This cap closes the front of an electric cylinder and guides its 30 mm push rod. With the barrel's end face as datum, the barrel is 50 mm square with a 42 mm bore and M5 threads at ±18.5 mm; a 6 × 4 mm key strip in its bore, from 19 to 23 mm off the axis, must be kept from sliding out. The cap holds a bush of 34 mm outside diameter and 25 mm length, a wiper of 40 × 8 mm outside it, and the 35.8 mm neck of a plastic buffer on its inner side. A cable clip needs an M4 screw on the rear face, which is the side opposite the key strip, 12 mm aside and 15 mm out. In an overrun the buffer pushes with 9.7 kN, and spanner flats on the rod come down to 36 mm. A year's output is 60, six per machine.

Bush and wiper must share one axis with the barrel, or the rod will bind. The cap is therefore milled from a 6061 block, with both seats bored in one set-up, and a 41.96 mm spigot, 4 mm long, centres it in the barrel.

Its length adds up from what it holds: 8 mm of wiper, 25 mm of bush and a 2 mm lip make 35 mm, just short of the rod's flats. Behind the bush the hole is 31 mm, so the rod never touches the cap itself.

Four M5 screws share the overrun: 9,700 / 4 / 14.2 mm² = 171 MPa, well within a grade 8.8 screw. Their heads sink 10 mm, and 1.7 mm of wall remains beside the wiper's seat, or 1.2 mm at its chamfered mouth.

A flat on the spigot, 18.95 mm off the axis, leaves the key strip's end against the cap's face, which traps it. A recess 1.5 mm deep in the spigot's end centres the buffer for gluing.

The part in CadQuery (millimetres):

```python
"""Nose cap."""

import cadquery as cq

LEAD_IN = 0.5  # chamfer of bores, spigots and shaft ends
SLIP = 0.02  # off the shaft, in a located fit
PITCH = {4: 0.7, 5: 0.8, 6: 1, 8: 1.25, 10: 1.5, 16: 2}  # ISO 261, coarse
CLEAR = {4: 4.5, 5: 5.5, 6: 6.6, 10: 11}  # ISO 273, medium
COUNTERBORE = {5: 9, 6: 11}
BARREL = 50
BARREL_R = 7
NOSE_L = 35
BARREL_BORE = 42
BARREL_SCREW = 5
BARREL_HOLE_AT = 18.5
SPIGOT_D = BARREL_BORE - 2 * SLIP
SPIGOT_H = 4
STRIP_T = 4
STRIP_Y = 19
SPIGOT_FLAT_Y = STRIP_Y - 0.05
FRONT_BUFFER_NECK_D, BUFFER_SUNK, BUFFER_PLAY = 35.8, 1.5, 0.2  # the buffer's neck is glued into a seat
BUSH_D, BUSH_L, WIPER_D, WIPER_L, NOSE_BORE, NOSE_SCREW_SUNK = 34, 25, 40, 8, 31, 10
CLIP_SCREW = 4
CLIP_SCREW_X = 12
CLIP_Z = 15
CLIP_TAP = 7


def tap_drill(d, depth, pitch=None):
    """Diameter and depth of the core hole for a blind thread."""
    pitch = pitch or PITCH[d]
    return round((d - pitch) * 10 + 0.01) / 10, depth + 2 * pitch


def turned(points):
    """A turned piece, from (diameter, z) points."""
    return (
        cq.Workplane("XZ")
        .polyline([(d / 2, z) for d, z in points])
        .close()
        .revolve(360, (0, 0), (0, 1))
    )


def barrel_spigot():
    """Enters the barrel; its flat holds one end of the key strip in its groove."""
    flat = cq.Workplane("XY").box(SPIGOT_D, STRIP_T, SPIGOT_H, centered=(True, False, False))
    return (
        cq.Workplane("XY")
        .circle(SPIGOT_D / 2)
        .extrude(-SPIGOT_H)
        .faces("<Z")
        .edges()
        .chamfer(LEAD_IN)
        .cut(flat.translate((0, SPIGOT_FLAT_Y, -SPIGOT_H)))
    )


# seats of the buffer, the bush and the wiper, from the spigot's end to the nose
seat_d = FRONT_BUFFER_NECK_D + BUFFER_PLAY
wiper_z = NOSE_L - WIPER_L
bore = turned([
    (0, -SPIGOT_H),
    (seat_d, -SPIGOT_H),
    (seat_d, BUFFER_SUNK - SPIGOT_H),
    (NOSE_BORE, BUFFER_SUNK - SPIGOT_H),
    (NOSE_BORE, wiper_z - BUSH_L),
    (BUSH_D, wiper_z - BUSH_L),
    (BUSH_D, wiper_z - LEAD_IN),
    (BUSH_D + 2 * LEAD_IN, wiper_z),
    (WIPER_D, wiper_z),
    (WIPER_D, NOSE_L - LEAD_IN),
    (WIPER_D + 2 * LEAD_IN, NOSE_L),
    (0, NOSE_L),
])

cap = (
    cq.Workplane("XY")
    .box(BARREL, BARREL, NOSE_L, centered=(True, True, False))
    .edges("|Z")
    .fillet(BARREL_R)
    .union(barrel_spigot())
    .cut(bore)
)

cap = (
    cap.faces(">Z")
    .workplane(origin=(0, 0, NOSE_L))
    .rarray(2 * BARREL_HOLE_AT, 2 * BARREL_HOLE_AT, 2, 2)
    .cboreHole(CLEAR[BARREL_SCREW], COUNTERBORE[BARREL_SCREW], NOSE_SCREW_SUNK)
)

core_d, core_depth = tap_drill(CLIP_SCREW, CLIP_TAP)
cap = (
    cap.faces("<Y")
    .workplane(origin=(CLIP_SCREW_X, -BARREL / 2, CLIP_Z))
    .cboreHole(core_d, CLIP_SCREW, CLIP_TAP, core_depth)
)

result = cap
```
